This contact joins one end of a row of three AA cells to a soldered lead in a toy's battery bay, and the same piece must serve the plus end, where it meets the cell's stud, and the minus end, where it carries a soldered spring 5.5 mm across. From the cell's axis, the underside of the bay's 1.5 mm roof is 7.5 mm up, the side wall 7.5 mm to one side and the next contact 8.5 mm to the other; a slot of 2.6 × 1 mm passes the roof along the end wall, 4.2 mm toward the side wall, and there is 0.4 mm between wall and cell for the metal. It carries 5 N and up to 1.05 A, and 200,000 are needed a year.

A flat plate against the end wall is enough, since the spring supplies the contact force. I blank it from 0.4 mm steel strip, which is cheap and solders well once it is nickel-plated; the nickel also keeps rust off the contact face.

The plate is 12 mm wide, which leaves 2.5 mm to the next contact, so the two can't short. It is 13 mm high and reaches from the roof to 5.5 mm below the cell's axis, so stud and spring both land fully on it.

A tag 2.4 mm wide rises through the slot and is folded down on the roof after fitting. That holds the contact without a screw or glue, and the folded end, outside the cells' room, takes the lead. The corners are rounded, and small radii at the tag's root, 1.4 mm below the fold, keep the tag from tearing off there.

CAD program (build123d, mm):

```python
"""End contact. Its tag passes the bay's roof and is then folded down on it, as drawn here.

The origin is the middle of the plate's upper edge, 7.5 mm above the cell's axis; y points up and z toward the cell."""

import math
from build123d import *

CELL_PITCH = 14.5
CONTACT_T, CONTACT_W, CONTACT_H, TAG_W, TAG_X, TAG_FOLD = 0.4, 12, 13, 2.4, 4.2, 1.3
BAY_WALL = 1.5
TAG_RISE = BAY_WALL - 0.1


def plan(*corners):
    """A flat outline through corners (x, y) or (x, y, radius)."""
    with BuildSketch() as sketch:
        Polygon(*[corner[:2] for corner in corners], align=None)
        for x, y, *radius in corners:
            if radius and radius[0] > 0:
                fillet(sketch.vertices().sort_by_distance((x, y, 0))[0], radius[0])
    return sketch.face()


def contact_tags(bridge):
    return (CELL_PITCH / 2, -CELL_PITCH / 2) if bridge else (TAG_X,)


def contact_outline(bridge, tag=TAG_RISE + math.pi / 2 * CONTACT_T + TAG_FOLD):
    """Corners (x, y, radius) of a flat contact, from the middle of its upper edge, with tags of the given length."""
    half = (CONTACT_W + CELL_PITCH * bridge) / 2
    corners = [(-half, 0, 0.5), (-half, -CONTACT_H, 1), (half, -CONTACT_H, 1), (half, 0, 0.25)]
    for x in contact_tags(bridge):
        corners += [(x + TAG_W / 2, 0, 0.2), (x + TAG_W / 2, tag, 0), (x - TAG_W / 2, tag, 0), (x - TAG_W / 2, 0, 0.2)]
    return corners


bridge = False

with BuildPart() as contact:
    extrude(plan(*contact_outline(bridge, TAG_RISE)), CONTACT_T, dir=(0, 0, 1))
    for x in contact_tags(bridge):
        with BuildSketch(Plane.YZ.offset(x)):
            with Locations((TAG_RISE, -CONTACT_T / 2)):
                Circle(1.5 * CONTACT_T)
                Circle(CONTACT_T / 2, mode=Mode.SUBTRACT)
                Rectangle(1, 1, align=(Align.MIN, Align.MIN), mode=Mode.INTERSECT)
            with Locations((TAG_RISE + CONTACT_T, -CONTACT_T / 2)):
                Rectangle(CONTACT_T, TAG_FOLD, align=(Align.CENTER, Align.MAX))
        extrude(amount=TAG_W / 2, both=True)

result = contact.part
```
